Design the infill that closes the highest strip of a hen house wall, above the nest lid's hinges. The frame around it has grooves 8 mm wide and 8 mm deep on all four sides: the uprights' facing edges are 744 mm apart and the rails' facing edges 44 mm apart. It carries nothing but must keep out wind and rain for years, while the moisture of any wood in it swings by ten points. The frame is closed round it at the factory. One is used in each house, 3,000 a year.

The gap is low enough for one board, so this one needs no tongue or groove. It is a plain spruce strip, planed to 7.8 mm so that it slides in the 8 mm grooves, then sawn to length and stained.

The rails' groove bottoms are 44 + 16 = 60 mm apart. I make the board 57.5 mm wide. Ten points of moisture at about 0.3% a point swell it by 1.7 mm, so the 2.5 mm of room is never used up and the board can't force the frame apart. If it drops to the bottom of the lower groove, 5.5 mm is still held in the upper one.

Wood hardly moves along its grain, so the length needs only fitting room: 758 mm, with 1 mm free at each end.

CAD program (CadQuery, mm):

```python
"""Top board."""

import cadquery as cq

FRAME = 28
COVER = 80
SEAM = 2.5
GROOVE = 8
TONGUE = 7
FLOAT = SEAM
FIT = 0.2
PLAY = 1
BOARD, BACK = GROOVE - FIT, FRAME - GROOVE
LENGTH = 800
HINGE_RAIL_Z, SILL_Z = 638, 220
OPENING = LENGTH - 2 * FRAME
HEN_ROWS = 4
HEAD_ROWS = 2
HEN_H = HEN_ROWS * COVER + TONGUE - 2 * GROOVE
WALL_TOP = SILL_Z + HEN_H + HEAD_ROWS * COVER + TONGUE + 2 * BACK  # leaves an air gap under the eaves

span = OPENING
width = WALL_TOP - HINGE_RAIL_Z - 2 * BACK - FLOAT

result = cq.Workplane("XY").box(
    span + 2 * (GROOVE - PLAY), width, BOARD, centered=(True, False, True)
)
```
